- Upright pivot on which one propeller blade of a cargo drone folds by hand.
- Stack, upward from the floor of a round seat in the aluminium hub: seat, 22 across and 5.5 deep; PTFE washer, 2 thick, bore 15; blade root, 13 thick, bore 14; a second such washer; tie plate, 5 thick, hole 14, which links this pivot to the opposite blade's, so that their pulls balance; two disc springs, bore 14.2, to be held at 2.8 together.
- An M8 screw with a 16 mm washer comes down through the middle into the hub, tightened to 25 N m. It must not squeeze the blade.
- At peak speed the blade pulls sideways with 5 kN. In forward flight it also rocks the pivot once a turn; this must stay off the screw's thread.
- Outdoors, in rain.
- 1,600 a year.

The screw must clamp hard while the blade stays free, so the clamp force runs down a steel sleeve and not through the blade. At 25 N m it is about 25 / (0.2 x 0.008) = 15.6 kN. The thinnest ring, at the top chamfer, then sees about 210 MPa, which 42CrMo4 bears easily.

The length follows from the stack: 5.5 + 2 + 13 + 2 + 5 + 2.8 = 30.3 mm. The screw's washer lands on the sleeve, so the springs are always pressed to the same height.

A foot of 21.94 x 5 sits in the hub's seat. Its width takes the rocking and spares the thread. It ends 0.5 below the hub's face, so that the PTFE washer bears on the hub and clears the 1 mm fillet above the foot.

The journal is 13.94 for a 14 mm bore. Held at both ends, it bends at about 75 MPa under the 5 kN. Turned from bar, then zinc plated against rain.

The part in build123d (millimetres):

```python
"""Pivot sleeve. Its screw is tightened to 25 N m; the wide foot then takes the blade's flapping, and keeps it off the thread."""

from build123d import *

CLEAR = {3: 3.4, 4: 4.5, 5: 5.5, 6: 6.6, 8: 8.5}  # clearance holes
LEAD = 0.5  # lead-in chamfer
PIVOT_D = 14
PIVOT_PLAY = 0.06
PIVOT_THREAD = 8
PIVOT_FOOT, PIVOT_FILLET, PIVOT_SEAT = (22, 5), 1, 5.5  # each blade turns on a steel sleeve, whose foot is clamped into a seat in the hub
PTFE = (15, 35, 2)
ROOT_T = 13
TIE_T = 5
DISC_STACK = 2.8
PIVOT_L = PIVOT_SEAT + 2 * PTFE[2] + ROOT_T + TIE_T + DISC_STACK  # the sleeve's length sets the springs


def spun(profile, axis=Axis.Z):
    """The turned body of a profile of (diameter, length) corners."""
    with BuildPart() as body:
        with BuildSketch(Plane.XZ):
            Polygon(*[(d / 2, at) if axis == Axis.Z else (at, d / 2) for d, at in profile], align=None)
        revolve(axis=axis)
    return body.part


journal, foot, high, bore = PIVOT_D - PIVOT_PLAY, PIVOT_FOOT[0] - PIVOT_PLAY, PIVOT_FOOT[1], CLEAR[PIVOT_THREAD]
with BuildPart() as sleeve:
    add(spun([(bore, 0), (foot - 2 * LEAD, 0), (foot, LEAD), (foot, high), (journal, high), (journal, PIVOT_L - LEAD), (journal - 2 * LEAD, PIVOT_L), (bore, PIVOT_L)]))
    shoulder = sleeve.faces().filter_by(Plane.XY).sort_by(Axis.Z)[1]
    fillet(shoulder.inner_wires()[0].edges(), PIVOT_FILLET)

result = sleeve.part
```
